Design the piece that joins a milling spindle's clamp to the vertical slide of a router.

Datum: spindle axis for x, face of the collet nut for z, upward.
- In front: clamp, base 136 wide, from z 89 to 167, M6 screws at x ±60, z 98 and 158. The screws reach 8 mm beyond the clamp's base.
- Behind: four guide blocks 45 x 45, centres x ±53, z 199 and 289, M5 threads on 32 (x) x 30 (z).
- Behind, between them: nut housing, centre 0/244, M5 threads on 40 (x) x 24 (z).
- Two cheeks, 6 mm thick and 38 mm deep, will be welded to the rear face along its side edges. They need 3 mm of air to the blocks.
- Load: 200 N horizontally at z 0 in work, 4,740 N in a crash.
- 120 a year.

The tool hangs 199 mm below the lower blocks, so bending decides this piece. It is a 6 mm plate of S235, laser cut, drilled, tapped and welded to its cheeks.

Alone it would yield in a crash: 4740 x 199/(170 x 6²/6) = 925 MPa against 235. With the cheeks it is a channel of about 210,000 mm⁴, and the same crash gives 153 MPa. A thicker flat plate would add weight to the axis that must be lifted.

The blocks reach 75.5 mm from the middle. Adding 3.5 mm of air and the 6 mm cheek on each side gives the width of 170 mm. In height the plate runs from the clamp's lower edge to just above the upper blocks, 224 mm.

The clamp's M6 threads are in the plate itself, six turns deep. Blocks and nut housing get 5.5 mm clearance holes, so they can be aligned before tightening.

The model, in CadQuery:

```python
"""Spindle plate. x counts from the spindle axis; y is the brief's z plus 282. The rear face lies on z = 0, the clamp's side on z = 6."""

import cadquery as cq

SIDES = (-1, 1)


def grid(x, y, along_x, along_y):
    """The four corners of a hole pattern about x, y."""
    return [(x + i * along_x / 2, y + k * along_y / 2) for i in SIDES for k in SIDES]


BLOCK_ALONG = 30
BLOCK_ACROSS = 32
PLATE = 6
Z_RAILS = (-53, 53)
SLIDE_W, SLIDE_LOW, SLIDE_TOP = 170, 371, 595
Z_BLOCKS = (481, 571)
Z_NUT = sum(Z_BLOCKS) / 2
CLAMP_H = 78
CLAMP_BOLTS = grid(0, CLAMP_H / 2, 120, 60)
HOUSING_ACROSS = 40
HOUSING_ALONG = 24
Z_BLOCK_BOLTS = [p for x in Z_RAILS for z in Z_BLOCKS for p in grid(x, z, BLOCK_ACROSS, BLOCK_ALONG)]
Z_NUT_BOLTS = grid(0, Z_NUT, HOUSING_ACROSS, HOUSING_ALONG)
SLIDE_HOLES = [(5.5, Z_BLOCK_BOLTS + Z_NUT_BOLTS), (6, [(x, SLIDE_LOW + z) for x, z in CLAMP_BOLTS])]

radius = 3

result = (
    cq.Workplane("XY", origin=(0, SLIDE_LOW, 0))
    .box(SLIDE_W, SLIDE_TOP - SLIDE_LOW, PLATE, centered=(True, False, False))
    .edges("|Z")
    .fillet(radius)
)

for size, spots in SLIDE_HOLES:
    result = result.faces(">Z").workplane(origin=(0, 0, PLATE)).pushPoints(spots).hole(size)
```
